- Fixed half of the hinge that lets a child tilt a toy's solar panel.
- Datum: the hinge axis, with the panel in its rest position.
- Below: the body's wall, 1.5 mm thick, with an outer radius of 18.2 mm about a centre 25 mm under the axis. It has a notch 5.55 mm long and 4 mm across, its centre 0.9 mm forward, which closes round the piece when the two body halves meet.
- Above: a tray with two spring clips, bores 4 mm, each from 3.15 to 9 mm off the middle. Its underside is 5 mm above the axis, its front edge 4.2 mm ahead.
- A sprung tooth, 4 mm wide, presses down on the middle; it reaches to 3.95 mm from the axis.
- The tray tilts from 26 degrees down to 39 degrees up, stays in steps of 15 degrees or less, and must stop at the top.
- 50,000 a year, one in each toy.

The hinge must hold by clicks, so its rim has a radius of 4.5 mm and six notches, 0.4 mm deep and 13 degrees apart. They span the whole 65 degrees. The tooth presses 0.15 mm past the notch floor, which takes out the rattle. Acetal lets it slide over many clicks with little wear.

Two stubs of 4 mm reach 7.5 mm to each side for the clips. The rim is 6 mm wide and fits between them with 0.15 mm a side.

The foot needs no screw. A neck of 5.4 mm passes the notch, and a curved flange inside and a shoulder outside, both 7.8 mm long, grip the wall between them. Once the body closes, it can't pull out.

A horn in front meets the tray at the top of its travel. It is part of the piece, so the stop can't be left out.

The stubs are cored, the rim is hollowed to a 3 mm web and the foot to 1.5 mm, to avoid thick lumps that would sink.

CAD program (CadQuery, mm):

```python
"""Knuckle, drawn from the side: the hinge axis is z, x runs to the rear and y up, square to the panel at rest."""

from math import radians, tan
import cadquery as cq

SLIGHT = 0.6  # draft of bosses, wells and pockets
SNUG = 0.03  # light interference against rattle, where stops or barbs do the holding
SEAT = 0.075  # play on each side of a trapped tongue
LEAD = 0.3  # lead-in chamfers
WALL = 1.5
DRUM_R = 18.2
BOSS_WALL = 1.2
TAB_X = 2
PANEL_TILT, HINGE_R = 10, 25
TRAY_FRONT = -4.2
TRAY_UNDER = 5
CLICK_STEP, CLICK_DEEP, CLICKS = 13, 0.4, range(-2, 4)
TILT_HIGH = PANEL_TILT + CLICK_STEP * CLICKS[-1]
HORN = [(TRAY_FRONT - 0.2, TRAY_UNDER), (-3, TRAY_UNDER), (-2.2, 3.4), (-4, 1), (-5.4, 1.4)]  # high stop, as the raised tray meets it
KNUCKLE_R, KNUCKLE_X, STUB_D, STUB_X, KNUCKLE_CORE = 4.5, 3, 4, 7.5, 2
SHOULDER_W, FOOT_NECK_W, FOOT_AT, KNUCKLE_WEB_X, FOOT_POCKET = 7.8, 5.4, -0.9, 1.5, (2.6, 3.6)


def post(d, foot, tip, draft=SLIGHT):
    """A round boss or core of diameter d at its tip, which widens towards its foot."""
    r = d / 2 + abs(tip - foot) * tan(radians(draft))
    return cq.Solid.makeCone(r, d / 2, abs(tip - foot), cq.Vector(0, 0, foot), cq.Vector(0, 0, tip - foot))


def block(size, foot, tip, at=(0, 0), draft=SLIGHT):
    """A rectangular boss or core of that size at its foot, which narrows towards its tip."""
    less = 2 * abs(tip - foot) * tan(radians(draft))
    return (
        cq.Workplane("XY", origin=(*at, foot))
        .rect(*size)
        .workplane(offset=tip - foot)
        .rect(size[0] - less, size[1] - less)
        .loft(ruled=True)
    )


drum, half = (0, -HINGE_R), TAB_X - SEAT

# notches for the tray's pawl
notches = (
    cq.Workplane("XY")
    .polarArray(KNUCKLE_R, 90 + CLICKS[0] * CLICK_STEP, CLICK_STEP, len(CLICKS), fill=False)
    .polygon(4, 2 * CLICK_DEEP)
    .extrude(KNUCKLE_X)
)
knuckle = cq.Workplane("XY").circle(KNUCKLE_R).extrude(KNUCKLE_X).cut(notches)

# the foot grips the shells' wall from both sides
neck_y = HINGE_R - DRUM_R + WALL + 1
foot = (
    cq.Workplane("XY")
    .center(*drum)
    .circle(DRUM_R - WALL - SEAT)
    .circle(DRUM_R - 2 * WALL - SEAT)
    .extrude(half)
    .intersect(cq.Workplane("XY").center(FOOT_AT, 0).rect(SHOULDER_W, 2 * HINGE_R - DRUM_R).extrude(half))
    .union(cq.Workplane("XY").center(FOOT_AT, -neck_y / 2).rect(FOOT_NECK_W, neck_y).extrude(half))
)

shoulder_y = HINGE_R - DRUM_R + 1
shoulder = (
    cq.Workplane("XY")
    .center(FOOT_AT, -shoulder_y / 2)
    .rect(SHOULDER_W, shoulder_y)
    .extrude(half)
    .cut(cq.Workplane("XY").center(*drum).circle(DRUM_R + SEAT).extrude(half))
)

# The raised tray lands on this horn before the panel hits the toy animal's neck, which rises in front of it; forced further, the tray's clips lift off the stubs
horn = (
    cq.Workplane("XY")
    .polyline(HORN)
    .close()
    .extrude(half)
    .rotate((0, 0, 0), (0, 0, 1), TILT_HIGH - PANEL_TILT)
)

stub = (
    cq.Workplane("XY", origin=(0, 0, KNUCKLE_WEB_X))
    .circle((STUB_D + SNUG) / 2)
    .extrude(STUB_X - KNUCKLE_WEB_X)
    .faces(">Z")
    .chamfer(LEAD)
)

knuckle = (
    knuckle.union(foot)
    .union(shoulder)
    .union(horn)
    .cut(block(FOOT_POCKET, half, KNUCKLE_WEB_X / 2, (FOOT_AT, DRUM_R - HINGE_R - WALL / 4)))
    .cut(cq.Workplane(obj=post(2 * (KNUCKLE_R - BOSS_WALL), KNUCKLE_X, KNUCKLE_WEB_X)))
    .union(stub)
    .cut(cq.Workplane(obj=post(KNUCKLE_CORE - 0.1, STUB_X, 0)))
    .mirror("XY", union=True)
)

result = knuckle
```
